The upright spindle of a hand coffee grinder turns the cone burr and sets its height. Heights are from the cone's underside at the middle setting; the spindle travels 1.5 mm either way.

- Cone: bore 8.5 mm from 10 to 29, keyway 3.1 mm wide; an 18 mm pocket below takes an M6 nut.
- Bearings, 10 mm bore: 33 to 43, 165 to 178, 236 to 249. Above the last, a 10.5 mm relief ends at 253.5.
- Gear: bore 10 mm, keyway 3.1 mm wide, up to 195. It stays put while the spindle slides. Under it a hard washer has its top at 179.5 and must stop the spindle at its lowest setting.
- Adjusting nut M10 × 1, from 254.5 to 259.5.
- Catch: seat at 270.5, 3 mm thick, hole 6.2 mm with a flat 2.3 mm from the axis. It lifts 6 mm. An M6 finial, tapped 12 mm deep, clamps it.

Torque reaches 22 N m; beans push 300 N down and 130 N sideways. 1,500 a year.

Torque at the cone settles the steel. The seat there is 8.47 mm with a keyway 1.8 mm deep. Counting only the 6.67 mm round that remains, 22 N m gives 16 × 22,000 / (π × 6.67³) = 378 MPa. I take 42CrMo4 bar, bought tempered to 900 MPa yield, so nothing is hardened after turning.

The journal is 9.94 mm, ground, for 0.06 mm of play. The cone sits against a shoulder at 29 mm, with an M6 thread below for its nut.

Both key seats fit 3 × 3 × 16 mm keys. The gear's key starts at 181 mm. When the spindle is 1.5 mm down, its end meets the washer at 179.5 and forms the stop.

The M10 × 1 thread runs from 250.5 to 270.5 mm. At the lowest setting it reaches down to 249, just where the bearing's relief begins. The M6 stud on top is 12 mm long, and a flat 2.2 mm from its axis turns the catch.

The model, in OpenSCAD:

```openscad
// Spindle.

$fn = 96;

SHAFT_D = 9.94;
STUD_D = 6;
KEY_W = 3;
KEY_L = 16;
KEY_SUNK = 1.8;
RECESS_Z = 80;
RING_FLANGE_T = 4;
CONE_Z = 60;
CONE_H = 29;
CONE_SEAT_D = 8.47;
POCKET_H = 10;
CONE_KEY_Z = (POCKET_H + CONE_H) / 2;
HOPPER_Z = RECESS_Z + RING_FLANGE_T;
HOPPER_H = 97;
RIM_Z = HOPPER_Z + HOPPER_H;
AXIS_H = 86;  // the crank shaft's height
MOUNT = 29;  // from the gears' apex to their backs
AXIS_Z = RIM_Z + AXIS_H;
LIFT = 1.5;
SHOULDER_Z = 330.5;
STUD_L = 12;
STUD_FLAT = 2.2;
SHOULDER = SHOULDER_Z - CONE_Z;
STOP_T = 1.52;
GEAR_KEY_Z = AXIS_Z - MOUNT + STOP_T + LIFT + KEY_L / 2 - CONE_Z;  // with the nut backed right off, this key lands on the hard washer under the gear, which stops the spindle
KEY_SEATS = [[SHAFT_D / 2 - KEY_SUNK, GEAR_KEY_Z], [CONE_SEAT_D / 2 - KEY_SUNK, CONE_KEY_Z]];
eps = 0.01;

// The journal's end at the shoulder, and an M6 stud beyond it.
function shaft_end(shoulder, length) =
    let (r = SHAFT_D / 2, stud = STUD_D / 2)
    [[r, shoulder - 0.6], [r - 0.6, shoulder], [stud, shoulder], [stud, length - 0.7], [stud - 0.7, length], [0, length]];

CONE_END = [[0, 0], [STUD_D / 2 - 0.7, 0], [STUD_D / 2, 0.7], [STUD_D / 2, POCKET_H + 0.5], [CONE_SEAT_D / 2 - 0.4, POCKET_H + 0.5],
            [CONE_SEAT_D / 2, POCKET_H + 0.9], [CONE_SEAT_D / 2, CONE_H], [SHAFT_D / 2, CONE_H]];
SPINDLE_PROFILE = concat(CONE_END, shaft_end(SHOULDER, SHOULDER + STUD_L));

module key_seat() {
    rotate([90, 0, 90])
        linear_extrude(KEY_W)
            hull()
                for (s = [-1, 1])
                    translate([0, s * (KEY_L - KEY_W) / 2])
                        circle(d = KEY_W);
}

module spindle() {
    difference() {
        rotate_extrude()
            polygon(SPINDLE_PROFILE);

        for (seat = KEY_SEATS)
            translate([seat[0], 0, seat[1]])
                key_seat();

        // keys the catch
        translate([STUD_FLAT, -STUD_D / 2, SHOULDER])
            cube([STUD_D, STUD_D, STUD_L + eps]);
    }
}

spindle();
```
